A 51.2 V battery can deliver a dangerous short-circuit current. This part keeps its two main terminals and their cables apart. Datum: the middle of the pack, y rearward from the end plate's inner face, z up from the cell tops, in mm.

- Poles at x ±17.4, y −24; screw heads reach z 13.
- Cable lugs run rearward to y 14, with barrels 9 across, centred at z 9.5; the cables are 8 across.
- The end plate is 9.5 thick. It has a notch 77 wide, with its floor at z −8.
- A cover lies above, with its underside at z 21.4.
- The lugs must not turn when their screws are tightened.
- A dropped spanner must not bridge the poles. The material must not feed a fire.
- Two a year.

The poles' centres are only 35 mm apart, so I put a wall between them: a fin 8 mm thick that runs 42 mm forward, 18 mm past the poles' centres. It rises to z 21, well above the screw heads and 0.4 mm under the cover, so a spanner cannot lie across.

Behind the fin is a block, 76 × 32 mm, that drops into the end plate's notch and fills it down to its floor. I glue it to the plate there, because nothing else keeps it from sliding out rearward. Two channels, 11 mm wide, take the 9 mm lug barrels. With 1 mm free on each side they stop a lug from turning as its screw is tightened. The channel floor at z 3 keeps metal off the end plate by 11 mm of plastic.

This shape would be fiddly to mill, and two a year pay for no mould, so I print it in flame-retardant ABS. Standing on its rear face, channels and fin grow straight up.

The model, in CadQuery:

```python
"""Pole guard."""

import cadquery as cq

T16 = 15.88
CELL_POLE = 48
CELL_X = 65.4
PAD_GAP = 5.5
GUARD, GUARD_FLOOR, GUARD_CHANNEL, GUARD_FIN = (76, 32), (8, 3), 11, (8, 42)  # round the main poles; its floor, under and over the cells' tops


def pair(at):
    return [(at[0], at[1]), (-at[0], at[1])]


(width, length), (under, over), high = GUARD, GUARD_FLOOR, PAD_GAP + T16 - 0.4

guard = (
    cq.Workplane("XY", origin=(0, 0, -under))
    .box(width, length, under + high, centered=(True, False, False))
)
fin = (
    cq.Workplane("XY", origin=(0, -GUARD_FIN[1], 0.5))
    .box(*GUARD_FIN, high - 0.5, centered=(True, False, False))
)
channels = (  # a channel for each lug, which keeps it from turning
    cq.Workplane("XY", origin=(0, 0, over))
    .pushPoints(pair((CELL_X - CELL_POLE, length / 2)))
    .rect(GUARD_CHANNEL, length)
    .extrude(high)
)

result = guard.union(fin).cut(channels)
```
